A robot joint's brake has a toothed disc that slips between two dry friction linings on the motor shaft. A washer is needed behind each lining.

- Shaft: Ø24.96, with two flats 23.5 mm apart. Its shoulder, flat out to Ø29.4, backs the lower washer.
- Linings: Ø25.2 to Ø36, 0.5 mm thick.
- A disc spring of Ø36 presses on the upper washer at its rim with 210 N.
- The brake slips at 2.1 N m, half of it at each lining. All slip must happen at the linings, never between washer and shaft.
- The lower washer dips into a fixed bore of Ø37.
- One part should serve both places. It must slide on by hand.
- It runs dry, at up to 3,000 rpm.
- 3,000 a year.

The shaft's flats offer the drive, so the hole copies them: Ø25.2 with two flats 23.7 mm apart. That is 0.2 mm of play, enough to slide on by hand, and the washer can't spin. Half of 2.1 N m on flats about 8.4 mm long gives some 125 N at each flat's end, which hard spring steel takes on a 1 mm edge.

The outside is Ø36. It backs the whole lining, carries the spring's rim, and clears the fixed bore by 0.5 mm all round.

At the lower place the shoulder supports the washer only up to Ø29.4, so the outer 3.3 mm overhang. Even with the whole 210 N at the rim, 1 mm of thickness bends at 6 × 210 × 3.3 / (π × 29.4) = 45 MPa: it stays flat.

The part is a plain flat profile, laser cut from strip. Tumbling takes off the burr that would score a lining.

The model, in build123d:

```python
"""Large thrust washer. Keyed on the shaft's two flats, so that nothing slips but the linings."""

from build123d import *

MOTOR_HUB_ANGLES = (90, 270)


class LARGE:
    """Sizes of the whole joint; the washer uses only star_bore, lining_d, washer_t and shaft_flats. Its own z starts at its lower face."""

    name = "Large"
    belly_r, belly_z, barrel_arc = 61, 53, 390
    branch_d, branch_z, branch_x, blend = 110, 60, 74, 7
    split_z, cap_step, seam_z, top_z, wall = 96, 1.5, 124, 131, 2.4
    light_ring = (66, 78)
    strip_w, strip_t, strip_corner, strip_sunk = 34, 1.5, 8, 1.5
    band_w, band_t = 10.5, 1  # wide enough to cover the screw heads under it on every face
    # Everything below lies inside
    spigot_d, socket_deep, throat_d, pin_pcd = 100, 11.5, 86, 92
    face_screws, face_screw, face_screw_at = 18, (3, 10), 6
    bore_d, web_d, window = 104, 112, (40, 48, 97)  # window: width, from z, to z
    nut_d, nut_slot, seal = 102, (6, 2), (80, 95, 5)
    roller, roller_z, roller_land = (70, 100, 13), 9, (82, 88)
    hub_z, hub_bore, hub_collar = -1, 66, 3
    cup_z, cup_d, cup_boss, cup_pcd, cup_screws, cup_screw = 6, 62.5, 43, 32, 8, (6, 20)
    dowel_pcd, dowels, dowel = 36, 4, (4, 16)
    spline_d, spline_z, gear_top, spline_pilot, spline_pcd, spline_screw = 85, 30, 40, 68, 75, (4, 14)
    gear_ring_t, ring_dowel = 4.5, (4, 10)
    spline_screws, cam_hub, cam_z, cam_bore = 16, 36, 23, 28
    cam_key, cam_nut = (3, 8, 1.8), (1.5, 42, 7)  # key: side, length, depth of its seat; nut: pitch, diameter, height
    v_ring = (4, 6)  # height of its section, fitted width
    carrier_d, carrier_top, carrier_flange, carrier_pcd, carrier_screw = 87, 83, 3.5, 95, (4, 16)
    ball, ball_land, front_z, rear_z = (30, 42, 7), 33.8, 43, 77.5
    stator_d, rotor_d, rotor_bore, stack_z, stack, winding = 76, 47, 33, 53, 23, (68, 4)
    lead_slot, lead_angle = 10, 14
    plate_top, spring_t, spring_free = 87, 1, 2.5
    star_z, star_t, star_bore, star_root, star_d, circlip = 88.3, 2, 25, 38, 50, (23.9, 1.2)
    lining_d, washer_t, shaft_flats = 36, 1, 23.5
    disc_spring, disc_fitted = (36, 25.4, 0.55, 1.4), 0.75  # diameter, bore, thickness, free height; it is fitted on the level part of its curve
    solenoid, solenoid_x, plunger_d, ear_angle = (18, 12, 9), 31, 5, 13
    tube_d, tube_bore = 20, 16
    code_z, motor_code, output_code = 100.5, (42, 54), (25, 37)
    pillar_pcd, pillar_m, pillar_af = 81.5, 3, 5.5
    board_d, board_flat = 93, 41
    cover_hole, hook = 90, (1, 0.45)  # hook: thickness, barb
    rated, peak, clutch_newtons = 120, 200, 210
    board_amps, watts, brake_watts, outlet_amps = 12, 500, 3, 7
    # Kind, middle and turn of each plug; unturned, one that lies flat looks along +y. J1: bus toward the branch, J2: bus toward the tube, J3: motor, J4: brake, J5: fused outlet
    plugs = {"J1": ("Nano-Fit", (11.5, -22), 270), "J2": ("Nano-Fit", (-27.5, -18), 0), "J3": ("MR30", (22.5, 14), 270), "J4": ("PH", (-38, 14), 90), "J5": ("PHD", (-26, 8), 0)}
    motor_wire, motor_amps, bundle_d, arch_z = "AWG16", 11.8, 4.6, 124


L = LARGE
j = L

with BuildSketch() as hole:
    Circle(j.star_bore / 2 + 0.1)
    Rectangle(j.shaft_flats + 0.2, j.lining_d, rotation=MOTOR_HUB_ANGLES[0], mode=Mode.INTERSECT)
with BuildPart() as washer:
    with BuildSketch():
        Circle(j.lining_d / 2)
        add(hole.sketch, mode=Mode.SUBTRACT)
    extrude(amount=j.washer_t)

result = washer.part
```
